A spraying drone's nose needs a floor that ties both front arm sockets together and carries the front legs, a pump and the hood; 3,000 are needed a year. From the frame's centre, x aft, M6 socket screws lie at (-176, ±136.5) and (-133, ±170), M5 leg screws at (-223, ±131) and (-179, ±112), M4 pump mounts at x = -212 and -160, y = ±35, M3 hood posts at (-326, ±57) and (-256, ±130), and M3 plug screws at (-240, ±62) and (-240, ±90), while leads rise near (-299, 0) and the pump's through (-186, 52). A tapering tub leaves 343 mm ahead and 140 mm to each side except over the sockets, between which its rear wall's inner face stands at x = -138, the tank stands behind that at x = -117, and a full yaw command puts an estimated 2.3 kN in the plate's plane at a socket screw.

Nearly every neighbour bolts to one level, and the main load lies in the plate's own plane. A flat laser-cut sheet does this without a tool, which suits 3,000 a year.

I take 4 mm 7075-T6. If a socket joint slipped, its screw would bear with 2,300 / (6 x 4) = 96 MPa, well below yield. The thickness also gives the M3 hood posts and plug screws eight pitches of thread.

The outline spreads into a lobe over each socket, then follows the tub's taper to x = -336. Socket holes are 6.6 mm, leg holes 5.5 mm and pump holes 4.5 mm, all plain clearance. The pump's lead has a 12 mm hole for a grommet.

A 62 x 110 mm window round (-285, 0) lets the sensors' leads rise. Three smaller windows lie behind it. All have 6 mm corners. The sheet is anodised against spray.

The part in FreeCAD (millimetres):

```python
"""Nose floor plate."""

import FreeCAD as App
import Part
from FreeCAD import Vector
from math import cos, radians, sin, tan

frame_z = 382
arm_step = 60
front_z = frame_z - arm_step / 2
floor_t = 4
cover_wall = 2.5
pin_x = 152
pin_y = 187
pin_offset = 16
open_heading = 52
stub_length = 18
socket_h = 50
socket_wing = 40
socket_cheek = 24.4
socket_bolts, socket_bolt_d = [(-25, -34), (-25, 20.5)], 6  # their grip on the plates holds the frame against twisting
grommet_d = 12
pump_lead = (-186, 52)
hood_screws = [(-326, 57), (-256, 130)]
pump_screws = [(x, y) for x in (-212, -160) for y in (-35, 35)]
skid_d = 22
skid_y = 176
skid_lean = 10
leg_rake = 21.5
skid_corner = (-292, 89)
leg_ear = 24
trunk_plug_at = (-240, 76)
trunk_plug_ear = 14
nose_floor = front_z - socket_h / 2 - floor_t
sides = (-1, 1)
tap_d = 3
clearance = {4: 4.5, 5: 5.5, 6: 6.6}


def both_sides(corners):
    """Half an outline at +y, followed by its mirror image."""
    return [*corners, *((x, -y, r) for x, y, r in reversed(corners))]


def outline(corners):
    """A polygon; a corner with a third number is rounded to that radius."""
    points = [Vector(x, y, 0) for x, y, r in corners]
    arcs = []
    for i, (x, y, r) in enumerate(corners):
        corner = points[i]
        a = (points[i - 1] - corner).normalize()
        b = (points[(i + 1) % len(points)] - corner).normalize()
        half = a.getAngle(b) / 2
        middle = (a + b).normalize()
        arcs.append((corner + a * (r / tan(half)), corner + middle * (r / sin(half) - r), corner + b * (r / tan(half))))
    edges = []
    for i, arc in enumerate(arcs):
        edges.append(Part.Arc(*arc).toShape())
        edges.append(Part.LineSegment(arc[2], arcs[(i + 1) % len(arcs)][0]).toShape())
    return Part.Face(Part.Wire(edges))


def oblong(x, y, w, h, r):
    return outline([(x + i * w / 2, y + j * h / 2, r) for i, j in ((-1, -1), (1, -1), (1, 1), (-1, 1))])


def plan_of(s, t):
    """Where a point of an open arm lies in plan, at the right rear corner."""
    c, n = cos(radians(open_heading)), sin(radians(open_heading))
    return pin_x + s * c - (t - pin_offset) * n, pin_y + s * n + (t - pin_offset) * c


socket_face = -stub_length - 0.3
socket_side = plan_of(socket_face, socket_cheek)[1]


def leg_point(side, z):
    """The middle of a leg at height z."""
    x, z0 = skid_corner
    return Vector(x + (z - z0) * tan(radians(leg_rake)), side * (skid_y - (z - skid_d / 2) * tan(radians(skid_lean))), z)


def leg_screws():
    spots = []
    for side in sides:
        top = leg_point(side, nose_floor - cover_wall)
        out = leg_point(side, 0) - top
        out.z = 0
        out.normalize()
        spots += [(top.x + out.x * k * leg_ear, top.y + out.y * k * leg_ear) for k in sides]
    return spots


def socket_screws():
    return [(-plan_of(s, t)[0], side * plan_of(s, t)[1]) for side in sides for s, t in socket_bolts]


def mirrored(spots):
    return [(x, side * y) for x, y in spots for side in sides]


def corner_lobe():
    """The part of a plate's outline that covers an arm socket."""
    return [(-x, y, r) for x, y, r in ((141, 126.5, 1), (129, 126.5, 3), (124, 135, 3), (124, socket_side - 0.5, 2), (*plan_of(socket_face, socket_cheek - 0.4), 2), (*plan_of(socket_face, 1.5 - socket_wing), 3))]


trunk_plug_screws = mirrored([(trunk_plug_at[0], trunk_plug_at[1] + k * trunk_plug_ear) for k in sides])
corners = both_sides([*corner_lobe(), (-258, 137, 8), (-312, 89, 8), (-336, 56, 8)])
holes = [(*c, clearance[socket_bolt_d]) for c in socket_screws()]
holes += [(*c, clearance[5]) for c in leg_screws()]
holes += [(*c, clearance[4]) for c in pump_screws]
holes += [(*pump_lead, grommet_d)]
taps = mirrored(hood_screws) + trunk_plug_screws
windows = [(-285, 0, 62, 110), (-186, 0, 30, 76), (-172, -80, 40, 32), (-172, 80, 40, 32)]

plate = outline(corners).extrude(Vector(0, 0, floor_t))
tools = [Part.makeCylinder(d / 2, floor_t + 2, Vector(x, y, -1)) for x, y, d in holes + [(*c, tap_d) for c in taps]]
for x, y, w, h in windows:
    window = oblong(x, y, w, h, 6).translated(Vector(0, 0, -1))
    tools.append(window.extrude(Vector(0, 0, floor_t + 2)))

result = plate.cut(tools)
Part.show(result)
```
